- Insulated terminals for three motor phases inside a metal box.
- Datum: the plane of two M4 bosses, 34 mm apart, which carry the block; their middle is zero.
- Terminals: in a row 17 mm from the bosses' line, at -34, 0 and +34 mm.
- Each clamps two cable lugs, 16 mm wide and 4.4 mm thick together, under an M8 x 20 bolt with 3.6 mm of washers.
- Cables slide in straight, along the box, with their axis 17.3 mm above the datum. The lower lug's tube is 10.6 mm across and level with its underside. No stud may stand in the way.
- Box floor: 5.5 mm below the datum; lid: 36 mm above.
- 150 A continuous, 460 A for 4 s from cold or 2 s from rated load; up to 218 V peak.
- Hot lugs, bolts retightened in service.
- Quantity: 1,500 a year.

The cable's axis less half its lug's tube puts the seat 12 mm above the bosses. Studs are ruled out, so each terminal is a brass M8 insert, and the bolt comes from above once the lugs are in. Under 8 mm of lugs and washers the bolt still enters 12 mm.

The block is phenolic, pressed round the three inserts. It does not soften under a hot lug, so the joint stays tight. The inserts are hexagons with a groove, so they neither turn nor pull out.

An insert 15 mm long goes through the 9 mm plate. A round foot therefore reaches 5 mm below the datum and leaves 2 mm of phenolic under the brass, with 0.5 mm to the floor. The top of each insert stands 0.5 mm proud, so the lugs press on metal, not on plastic.

Between the phases stand barriers 3 mm thick and 18 mm high, well below the lid.

CAD program (build123d, mm):

```python
"""Terminal block. Moulded round three threaded inserts, with a barrier between the phases.

z = 0 is the bosses' plane. The origin is the plate's middle, 11 mm from the bosses' line toward the terminals.
"""

import math
from build123d import *

CLEAR = {4: 4.5, 5: 5.5, 6: 6.6, 8: 8.5}
DRAFT_IN = 1.5
PHASE_YS = (-34, 34, 0)
BLOCK_Z, BLOCK_T, BLOCK_L, BLOCK_W = 81, 9, 34, 92
TERMINAL_X, TERMINAL_BOSS_D, TERMINAL_BOSS_H, TERMINAL_FOOT_H = 150, 20, 2.5, 5
INSERT_AF = 13
INSERT_L = 15
INSERT_PROUD = 0.5
BLOCK_X = TERMINAL_X - 6
BLOCK_SCREW_X = TERMINAL_X - 17
BARRIER_Y, BARRIER_L, BARRIER_T, BARRIER_H = PHASE_YS[1] / 2, 18, 3, 18
LUG_Z = BLOCK_Z + BLOCK_T + TERMINAL_BOSS_H + INSERT_PROUD
UP = (Align.CENTER, Align.CENTER, Align.MIN)
DOWN = (Align.CENTER, Align.CENTER, Align.MAX)


def cored_hole(d, height, draft=DRAFT_IN):
    """A hole that a tapered pin leaves; d is at its top."""
    with BuildPart() as pin:
        Cone(d / 2 + height * math.tan(math.radians(draft)), d / 2, height, align=UP)
    return pin.part


BLOCK_SCREWS = [(BLOCK_SCREW_X, -BARRIER_Y), (BLOCK_SCREW_X, BARRIER_Y)]
TERMINALS = [(TERMINAL_X - BLOCK_X, y) for y in PHASE_YS]


def ring(inner, outer, height):
    with BuildPart() as washer:
        Cylinder(outer / 2, height, align=UP)
        Hole(inner / 2)
    return washer.part


def insert_body():
    """A hexagon to mould in; its groove keeps it from pulling out."""
    with BuildPart() as body:
        with BuildSketch():
            RegularPolygon(INSERT_AF / 2, 6, major_radius=False)
        extrude(amount=-INSERT_L)
        with Locations((0, 0, -2 * INSERT_L / 3)):
            add(ring(INSERT_AF - 2, 2 * INSERT_AF, INSERT_L / 5), mode=Mode.SUBTRACT)
    return body.part


with BuildPart() as block:
    with BuildSketch():
        RectangleRounded(BLOCK_L, BLOCK_W, 5)
    extrude(amount=BLOCK_T, taper=1.5)
    with Locations(*TERMINALS):
        Cone(TERMINAL_BOSS_D / 2 - 0.3, TERMINAL_BOSS_D / 2, TERMINAL_FOOT_H, align=DOWN)
        with Locations((0, 0, BLOCK_T)):
            Cone(TERMINAL_BOSS_D / 2, TERMINAL_BOSS_D / 2 - 0.2, TERMINAL_BOSS_H, align=UP)
    with BuildSketch(Plane.XY.offset(BLOCK_T)):
        with Locations(*[(TERMINAL_X - BLOCK_X, y) for y in (-BARRIER_Y, BARRIER_Y)]):
            RectangleRounded(BARRIER_L, BARRIER_T, 1.2)
    extrude(amount=BARRIER_H, taper=1.5)
    with Locations(*[(x - BLOCK_X, y, 0) for x, y in BLOCK_SCREWS]):
        add(cored_hole(CLEAR[4], BLOCK_T), mode=Mode.SUBTRACT)
    with Locations(*[(x, y, LUG_Z - BLOCK_Z) for x, y in TERMINALS]):
        add(insert_body(), mode=Mode.SUBTRACT)

result = block.part
```
